The upper half of a gripper's cylinder, which also bolts to the robot. Heights run from the finger plane, x and y from the centre; mm.

- Robot plate at z 58: four M5 on 42x27, two diagonal 8 H7 seats 2.5 deep, M3 air ports at x ±21. M4 screws from the jaw side can pass through the same four holes instead.
- Lower housing: joint faces at z 40, 52x36. Between them a recess 33 long, floor z 35, with an oval spigot 29.8x24.8 to z 38 and a 1 mm O-ring round it.
- M3 threads in that floor on 21x30; two 6 mm sleeves at (±21, 13.5).
- Piston: oval, 29.6x24.6, stops at z 54.5; its ring runs from z 51.4 down to 44.4 and needs a 30x25 bore.
- The left air port feeds above the piston; both continue through the joint.
- Two 4 mm magnetic switches at x ±2.6 on the front face.
- Two M8 inductive switches stand upright at the end faces, at x ±29, y 0.
- 6.5 bar; 1,100 N pull; 2,000 a year.

A sliding ring needs a hard, smooth bore, and the robot arm wants little mass. So this is 7075-T6, milled, hard anodised and polished in the bore.

The oval bore is blind, under a 3.5 mm roof that also stops the piston. Its mouth flares by 0.8 at 20 degrees to lead the piston ring in and to close over the O-ring on the spigot. That thins the step's lip to about 0.6 at its ends.

The step reaches down to z 35.2 and stays 0.2 off the recess floor, so the joint faces at z 40 take the screw load. The M3 heads sit in pockets open to the broad faces.

Air from the left port enters through an undercut 1.5 high under the roof, above the ring's track. Between the switch grooves and the bore 1.8 mm of wall remains, and about 1.0 at the flared mouth.

CAD program (CadQuery, mm):

```python
"""Spring housing."""

from math import radians, tan
import cadquery as cq

WIDTH = 36
BLOCK_LENGTH = 52
STEP_Z = 35
JOINT_Z = 40
BASE_Z = 58
STEP_LENGTH = 32.8
STEP_RELIEF = 0.2  # the step stands clear of the recess's floor, so that only the joint faces beside it bear
STEP_FACE_Z = STEP_Z + STEP_RELIEF
EDGE, LEAD_IN = 0.2, 0.3
FLUTE_WIDTH, FLUTE_ANGLE, FLUTE_R = 9, 30, 4
PITCH = {2: 0.4, 2.5: 0.45, 3: 0.5, 4: 0.7, 5: 0.8}
DRILL_POINT = 140
BORE_LENGTH = 30
BORE_WIDTH = 25
ROOF_Z = 54.5
MOUTH_FLARE, MOUTH_ANGLE = 0.9, 20  # leads the piston seal in, and closes the cover seal's gland
MOUTH_DEPTH = MOUTH_FLARE / tan(radians(MOUTH_ANGLE))
MOUNT_X, MOUNT_Y, MOUNT_M, MOUNT_THREAD = 21, 13.5, 5, 12
MOUNT_HOLE_D = 4.3  # ISO 273 fine for M4, and within the core of M5-6H
SEAT_SPOTS = [(-MOUNT_X, -MOUNT_Y), (MOUNT_X, MOUNT_Y)]
PLAIN_SPOTS = [(MOUNT_X, -MOUNT_Y), (-MOUNT_X, MOUNT_Y)]
MOUNT_SPOTS = SEAT_SPOTS + PLAIN_SPOTS
SEAT_D, SEAT_DEPTH = 8, 2.5
SLEEVE_D = 6
SLEEVE_SPOTS = [(-MOUNT_X, MOUNT_Y), (MOUNT_X, MOUNT_Y)]  # both on the far side: the spring housing seats one way round only
COVER_SCREW_X = 10.5
COVER_SCREW_Y = 15
COVER_SCREW_Z = 54
COVER_SCREW_SPOTS = [(i * COVER_SCREW_X, j * COVER_SCREW_Y) for i, j in ((-1, -1), (1, -1), (1, 1), (-1, 1))]
COVER_HOLE_D = 3.4
HEAD_POCKET_WIDTH = 6.4
GROOVE_XS, GROOVE_Y, GROOVE_D = (-2.6, 2.6), -16.4, 4.2
GROOVE_MOUTH = 3.4
PASSAGE_X, SMALL_PORT_M, SMALL_PORT_THREAD, SMALL_PORT_DRILL = 21, 3, 4, 5.5
BASE_PORT_MOUTH = 0.5
PASSAGE_SPOTS = [(-PASSAGE_X, 0), (PASSAGE_X, 0)]
PASSAGE_D = 2
CROSS_D = 1.6
FEED_X, FEED_D, FEED_HEIGHT = -11, 20, 1.5  # undercut from the left air passage to the room above the piston
GAUGE_X, GAUGE_Y, GAUGE_END_Z = 13.5, 10.5, 50
GAUGE_SPOTS = [(-GAUGE_X, GAUGE_Y), (GAUGE_X, GAUGE_Y)]
GAUGE_DRILLING = ((PASSAGE_X, 0, JOINT_Z), (GAUGE_X, GAUGE_Y, GAUGE_END_Z + 2))  # from the right air passage, clear of the bore


def level(z, spots, out=1):
    """Places (x, y) on a level face that looks up (1) or down (-1)."""
    return [cq.Plane((x, y, z), normal=(0, 0, out)).location for x, y in spots]


def turned(profile):
    """A solid of revolution about Z from (radius, z) corners."""
    return cq.Workplane("XZ").polyline(profile).close().revolve(360, (0, 0, 0), (0, 1, 0))


def point_length(d):
    return d / 2 / tan(radians(DRILL_POINT / 2))


def holes(body, places, d, depth, mouth=0.0, pointed=False):
    """Holes with a chamfered mouth and a flat or drilled bottom."""
    rim = [(d / 2 + mouth, 0), (d / 2, -mouth)] if mouth else [(d / 2, 0)]
    hole = turned([(0, 0), *rim, (d / 2, -depth), (0, -depth - pointed * point_length(d))]).val()
    for place in places:
        body = body.cut(hole.moved(place))
    return body


def tapped(body, places, m, thread, drill, mouth=LEAD_IN, pointed=True):
    body = holes(body, places, m - PITCH[m], drill, pointed=pointed)
    return holes(body, places, m, thread, mouth)


def drillings(body, lines):
    """Slanted holes; each starts a diameter before its mouth, so that no lip stands in the drill's way."""
    for mouth, end in lines:
        way = cq.Vector(mouth) - cq.Vector(end)
        start = cq.Vector(mouth) + way.normalized() * CROSS_D
        body = holes(body, [cq.Plane(start, normal=way).location], CROSS_D, way.Length + CROSS_D, pointed=True)
    return body


def oval(z, grow=0.0):
    """The cylinder's section at height z, grown on all sides."""
    return cq.Workplane("XY", origin=(0, 0, z)).slot2D(BORE_LENGTH + 2 * grow, BORE_WIDTH + 2 * grow)


def flute():
    """The rounded vee in the right end face that clears the inductive switch."""
    x, y = BLOCK_LENGTH / 2, FLUTE_WIDTH / 2
    depth = y * tan(radians(FLUTE_ANGLE))
    vee = (
        cq.Sketch()
        .polygon([(x - depth, 0), (x + depth, -2 * y), (x + depth, 2 * y), (x - depth, 0)])
        .vertices("<X")
        .fillet(FLUTE_R)
    )
    return cq.Workplane("XY", origin=(0, 0, JOINT_Z)).placeSketch(vee).extrude(BASE_Z - JOINT_Z)


def sensor_groove():
    """A C-groove about Z with its broken edges; it runs through housing and spring housing."""
    half, face_y = GROOVE_MOUTH / 2, -WIDTH / 2 - GROOVE_Y
    return (
        cq.Workplane("XY", origin=(0, 0, STEP_Z))
        .circle(GROOVE_D / 2)
        .extrude(BASE_Z - STEP_Z)
        .polyline([
            (-half - EDGE, face_y), (half + EDGE, face_y), (half, face_y + EDGE),
            (half, 0), (-half, 0), (-half, face_y + EDGE),
        ])
        .close()
        .extrude(BASE_Z - STEP_Z)
    )


step = cq.Workplane("XY", origin=(0, 0, STEP_FACE_Z)).box(
    STEP_LENGTH, WIDTH, JOINT_Z - STEP_FACE_Z, centered=(True, True, False)
)
cover = (
    cq.Workplane("XY", origin=(0, 0, JOINT_Z))
    .box(BLOCK_LENGTH, WIDTH, BASE_Z - JOINT_Z, centered=(True, True, False))
    .union(step)
    .edges("((<Y or >Y) exc (<X or >X)) or (|Y and (<X or >X))")
    .chamfer(EDGE)
)
cover = cover.cut(flute()).cut(flute().mirror("YZ"))
for x in GROOVE_XS:
    cover = cover.cut(sensor_groove().translate((x, GROOVE_Y, 0)))

# The bore that the piston seal runs in, polished to Ra 0.4, with its flared mouth
cover = cover.cut(oval(STEP_Z).extrude(ROOF_Z - STEP_Z))
cover = cover.cut(oval(STEP_Z, MOUTH_FLARE).extrude(MOUTH_DEPTH + EDGE, taper=MOUTH_ANGLE))

# Screw holes, with head pockets that open to the broad faces
for width, depth, taper in ((HEAD_POCKET_WIDTH, BASE_Z - COVER_SCREW_Z, 0), (HEAD_POCKET_WIDTH + 2 * EDGE, 1.5 * EDGE, 45)):
    pockets = (
        cq.Workplane("XY", origin=(0, 0, BASE_Z))
        .rarray(2 * COVER_SCREW_X, WIDTH + 2, 2, 2)
        .slot2D(WIDTH + 2 - 2 * COVER_SCREW_Y + width, width, 90)
        .extrude(-depth, taper=taper)
    )
    cover = cover.cut(pockets)
cover = holes(cover, level(COVER_SCREW_Z, COVER_SCREW_SPOTS), COVER_HOLE_D, COVER_SCREW_Z - STEP_Z)

# Mounting threads and sleeve seats
cover = holes(cover, level(BASE_Z, MOUNT_SPOTS), MOUNT_HOLE_D, BASE_Z - JOINT_Z)
cover = holes(cover, level(BASE_Z, MOUNT_SPOTS), MOUNT_M, MOUNT_THREAD, LEAD_IN)
cover = holes(cover, level(BASE_Z, SEAT_SPOTS), SEAT_D, SEAT_DEPTH, EDGE / 2)
cover = holes(cover, level(JOINT_Z, SLEEVE_SPOTS, -1), SLEEVE_D, SEAT_DEPTH, LEAD_IN)

# Base ports with their passages, and a gauge port for each side of the piston
cover = tapped(cover, level(BASE_Z, PASSAGE_SPOTS), SMALL_PORT_M, SMALL_PORT_THREAD, SMALL_PORT_DRILL, BASE_PORT_MOUTH)
cover = holes(cover, level(BASE_Z, PASSAGE_SPOTS), PASSAGE_D, BASE_Z - JOINT_Z)
cover = tapped(cover, level(BASE_Z, GAUGE_SPOTS[:1]), SMALL_PORT_M, SMALL_PORT_THREAD, SMALL_PORT_DRILL, EDGE / 2)
cover = tapped(cover, level(BASE_Z, GAUGE_SPOTS[1:]), SMALL_PORT_M, SMALL_PORT_THREAD, BASE_Z - GAUGE_END_Z, EDGE / 2)
cover = holes(cover, level(ROOF_Z, [(FEED_X, 0)]), FEED_D, FEED_HEIGHT)
cover = drillings(cover, [GAUGE_DRILLING])

result = cover
```
